- Pulls a stop block down onto an aluminium tube from inside a side channel. Two clamps hold each block. Datum: tube's middle plane u = 0, base z = 0.
- Channel: floor at z = 33.5 out to u = 32, then rising at 45° to u = 34.9, z = 36.4; inner flank at 45° from u = 13, z = 46 down to the floor; outer side a wall at u = 30 above z = 47, then a 45° guide face down to u = 37, z = 40. The guide face must not be touched. Behind it a level ledge at z = 40 runs to u = 39.5, with 3.6 mm of room below.
- Block: 24 mm long, underside at z = 50, with a spur out to u = 13.5. Two M5 screws at u = 24, 11 mm apart, pull 5 kN each. A round-ended seat at u = 16.5, lying along the tube, is 3.6 by 18.2 mm overall and 1.5 mm deep.
- The block must hold at least 1 kN along the tube by friction.
- 4,800 a year.

At 4,800 a year, a nearly constant section with small hooks suits pressing from iron powder, along its length. The key is pressed full length and milled back 4 mm at each end; besides that, only the two M5 holes are machined. Phosphating protects it.

The clamp is a lever. Its heel bears on the block at u = 16.5, the screws pull at u = 24, and the toe lifts the ledge at about u = 38.2. Toe force is 10 × 7.5 / 21.7 = 3.5 kN. Two clamps, with friction of 0.2 at ledge and block, hold 2.8 kN.

The toe is 3.1 mm thick over 24 mm. With a lever of 1.9 mm it sees about 170 MPa, which sintered steel carries. It pulls straight up on the level ledge, so the wall is pinched and not spread, and it clears the guide face by 0.5 mm.

A key, 3 by 16 mm, on the heel enters the block's seat and lines up the screw holes. It has 0.3 mm of play each way along the tube, and 0.16 mm across, where its square corners meet the seat's round ends.

CAD program (CadQuery, mm):

```python
"""Block clamp."""

import math
import cadquery as cq

WALL_Z, LAND_Z, LAND_U = 50, 46, 13
FLOOR_Z, FLOOR_U = 33.5, 32  # floor of the two guide channels
LIP_U, LIP_Z, OVERHANG = 30, 47, 7  # the 45 degree guide face under each outer wall
HOOK_U, HOOK_H = 39.5, 3.6  # a level ledge behind each guide face takes the block clamps
BLOCK_L = 24
SPUR_W = 27
BLOCK_SCREW_U = 24
BLOCK_SCREW_PITCH = 11
HOOK_PLAY = 0.5  # keeps a clamp off the guide face
HEEL_W, HEEL_GAP = 4, 0.3  # the gap lies between clamp and block before the screws are drawn up
KEY_U, KEY_W, KEY_L = 16.5, 3, 16  # a key on each clamp's heel locates it under the block
KEYSEAT_DEPTH = 1.5
GAP = 1  # clearance to the tube and the block where the clamp must not bear
ROOT2 = math.sqrt(2)
HOOK_Z = LIP_Z - OVERHANG


def on_flank(z):
    """The u that lies one gap off the land's flank at height z."""
    return LAND_U + LAND_Z + GAP * ROOT2 - z


def clamp_body():
    """The screws draw its toe up under the level ledge, so that the wall is pinched and not spread; its heel then rocks onto the stop block."""
    heel, toe, sole = SPUR_W / 2 + GAP, HOOK_U - 0.4, HOOK_Z - HOOK_H + HOOK_PLAY
    root, neck = LIP_U + OVERHANG - HOOK_PLAY * ROOT2, LIP_U - GAP
    # corners (u, z, radius)
    corners = [
        (heel, WALL_Z - HEEL_GAP, 0.5),
        (heel, on_flank(heel), 1),
        (on_flank(FLOOR_Z + GAP), FLOOR_Z + GAP, 1),
        (FLOOR_U - 0.4, FLOOR_Z + GAP, 1),
        (FLOOR_U - 0.4 + sole - FLOOR_Z - GAP, sole, 1),
        (toe, sole, 0.5),
        (toe, HOOK_Z, 0.4),
        (root, HOOK_Z, 1),
        (neck, HOOK_Z + root - neck, 0.5),
        (neck, WALL_Z - GAP, 0.5),
        (heel + HEEL_W + 1, WALL_Z - GAP, 0.5),
        (heel + HEEL_W, WALL_Z - HEEL_GAP, 0.5),
    ]
    body = (
        cq.Workplane("XZ", origin=(0, BLOCK_L / 2, 0))
        .polyline([(u, z) for u, z, _ in corners])
        .close()
        .extrude(BLOCK_L)
    )
    for u, z, radius in corners:
        body = body.edges(cq.selectors.NearestToPointSelector((u, 0, z))).fillet(radius)
    return body


def key():
    """It stands on the heel, and bears on the floor of its seat as the heel does on the block."""
    return (
        cq.Workplane("XY")
        .box(KEY_W, KEY_L, KEYSEAT_DEPTH, centered=(True, True, False))
        .edges("|Y and >Z")
        .fillet(0.5)
        .translate((KEY_U, 0, WALL_Z - HEEL_GAP))
    )


screw_holes = (
    cq.Workplane("XY", origin=(BLOCK_SCREW_U, 0, WALL_Z))
    .rarray(1, BLOCK_SCREW_PITCH, 1, 2)
    .circle(5 / 2)
    .extrude(FLOOR_Z - WALL_Z)
)

result = clamp_body().union(key()).cut(screw_holes)
```
